Design the first gear of a toy tank's track drive, the one on the motor. There are two motors in a tank, so 200,000 a year.

Distances count from the motor's front face. The steel shaft is 1.0 thick, knurled, and sticks out 2.1. The gear must stay on it by itself. It drives an acetal wheel with 30 teeth, module 0.3, pressure angle 20 degrees, profile shift -0.35. That wheel lies between 0.5 and 1.7, with its axis 6.0 from the shaft's, and may float 0.15 along its pin. The cover's inside is at 2.3; a round boss on it, 1.3 thick and 2.7 from the shaft's axis, reaches down to 0.05 from the motor.

The motor runs at 25,000 rpm and gives 0.25 mN·m at stall. Reduction in this stage: 3 to 1. The gearbox is closed and hardly greased, and it should be quiet on a table.

The ratio and the 6.0 mm centres fix ten teeth: 2 x 6.0 / 0.3 = 40, less 30. Ten teeth at 20 degrees would be undercut, so I shift the profile out by 0.35. That matches the wheel's -0.35, keeps the centres and thickens the roots. The tips are shortened slightly so that they aren't pointed.

The gear is 1.6 long and sits from 0.3 to 1.9. It overlaps the wheel by 0.2 at each side, more than the wheel's float, and clears both motor and cover. Its tips run at a radius of 1.88 and pass the cover's boss by 2.7 - 0.65 - 1.88 = 0.17.

Tooth load at stall is only 0.25 / 1.5 = 0.17 N, so plastic is enough. PA6 is quiet, runs well against acetal and is tough enough to be pressed on a knurl. The bore is 0.99 on the 1.0 shaft, with a 0.1 lead-in, and about 0.7 of wall is left under the tooth roots.

It is injection moulded with all teeth in one mould half, so no parting line crosses them.

CAD program (build123d, mm):

```python
"""Motor pinion. z = 0 is its end toward the motor, 0.3 from the motor's front face; z points away from the motor."""

from functools import cache
from math import acos, cos, degrees, pi, radians, sin, tan
from build123d import *

LEFT, RIGHT = -1, 1
SIDES = (LEFT, RIGHT)
CUT = Mode.SUBTRACT
MODULE, PRESSURE_ANGLE, SHIFT, BACKLASH = 0.3, 20, 0.35, 0.08
PINION = 10
STAGE_STEP = 1.6


def polar(centre, radius, angle):
    return centre[0] + radius * cos(radians(angle)), centre[1] + radius * sin(radians(angle))


MOTOR_SHAFT = 1.0


def at_z(z):
    return Plane.XY.offset(z)


def slope(angle):
    return tan(radians(angle))


def bosses(plane, spots, d, depth, draft=0, mode=Mode.ADD):
    """Round bosses or holes, d across on the plane."""
    tip = d / 2 - abs(depth) * slope(draft)
    shapes = [Solid.make_cone(d / 2, tip, abs(depth)) if draft else Solid.make_cylinder(d / 2, abs(depth))]
    add([plane * Pos(*spot) * Rot(0 if depth > 0 else 180, 0, 0) * shape for spot in spots for shape in shapes], mode=mode)


def holes(plane, spots, d, depth, draft=0, lead=0.15):
    """Holes with a lead-in at their mouth."""
    bosses(plane, spots, d, depth, draft, CUT)
    bosses(plane, spots, d + 2 * lead, (lead + 0.05) * (1 if depth > 0 else -1), 45, CUT)


@cache
def gear_outline(teeth, shift):
    """Involute teeth, one of them centred on +x; a pinion's tips are shortened so that they aren't pointed."""
    pitch, addendum = MODULE * teeth / 2, 0.9 if shift > 0 else 1
    base, tip, root = pitch * cos(radians(PRESSURE_ANGLE)), pitch + MODULE * (addendum + shift), pitch - MODULE * (1.25 - shift)
    involute = lambda r: tan(acos(base / r)) - acos(base / r)
    thickness = MODULE * (pi / 2 + 2 * shift * slope(PRESSURE_ANGLE)) - BACKLASH / 2
    half = lambda r: degrees(thickness / (2 * pitch) + involute(pitch) - involute(max(r, base)))
    start = max(base, root)
    with BuildSketch() as sketch:
        with BuildLine():
            for k in range(teeth):
                at = lambda r, side, k=k: polar((0, 0), r, 360 * k / teeth + side * half(r))
                for side in SIDES:
                    ThreePointArc(at(start, side), at((start + tip) / 2, side), at(tip, side))
                    if start > root:
                        Line(at(root, side), at(start, side))
                Line(at(tip, -1), at(tip, 1))
                Line(at(root, 1), at(root, -1, k + 1))
        make_face()
    return sketch.sketch


@cache
def make_motor_pinion():
    with BuildPart() as gear:
        extrude(gear_outline(PINION, SHIFT), STAGE_STEP)
        holes(at_z(0), [(0, 0)], MOTOR_SHAFT - 0.01, STAGE_STEP, lead=0.1)
    return gear.part


result = make_motor_pinion()
```
